Rain and grit run down a bicycle's steerer into the upper steering bearing. We need a cover that keeps them out and passes the bearing preload, up to 1 kN, down the stack.

Heights count from the top of the head tube. The steerer is 28.6 mm across. A plastic centring ring, 34.8 mm across, presents its top face at 1 mm. The head tube is 45 mm across and stands still while the cover turns with the fork, so the two must not touch. The bearing is 41 mm across and lies flush with the head tube's top. Spacers of 35 mm diameter sit on top of the cover. Up to 25 mm of steerer is free for it. The cover is in plain view below the stem. Make 20,000 a year.

The cover is turned from 6061 tube, which resists weather and takes a black lacquer. The load hardly matters: 1 kN on the 313 mm² top face is 3 MPa. Shape decides the rest.

The foot rests on the centring ring, which leaves a 1 mm running gap above the head tube. The side is 49 mm across and straight for 7 mm above the foot, then tapers to 35 mm at the top, flush with the spacers, and sheds water outward. Total height is 23 mm: 20 mm above the foot and a 3 mm skirt below it.

The skirt is there because a plain foot, 44 mm across, would not keep the water out. What runs down its side would land on the 0.5 mm ledge of the head tube, and the open 1 mm gap would draw it in to the bearing, only 1.5 mm inside the foot's edge. The skirt is 46 mm across inside and reaches 2 mm down over the head tube, with 0.5 mm of clearance all round, so the water drips off outside the tube. So narrow a gap would draw water up as well, so it is packed with waterproof grease at assembly, and again whenever the bearing is serviced.

The bore is 28.75 mm. That slides on the steerer with 0.15 mm of clearance, so the preload reaches the bearing instead of being lost in a tight fit.

The part in CadQuery (millimetres):

```python
"""Headset cover. Its foot is at z = 0, 1 mm above the top of the head tube."""

import cadquery as cq

STEERER_D = 28.6
COVER_HIGH = 20
SPACER_D = 35
SLIP_BORE = STEERER_D + 0.15


def bored(outside, bore):
    """The half section of a piece with a plain bore, from its outside."""
    return [(bore / 2, outside[0][1]), *outside, (bore / 2, outside[-1][1])]


# The side ends in a skirt over the head tube; its gap is packed with grease
COVER = [(SPACER_D / 2, COVER_HIGH), (24.5, 7), (24.5, -3), (23, -3), (23, 0)]
profile = bored(COVER, SLIP_BORE)

result = (
    cq.Workplane("XZ")
    .polyline(profile)
    .close()
    .revolve(360, (0, 0, 0), (0, 1, 0))
)
```
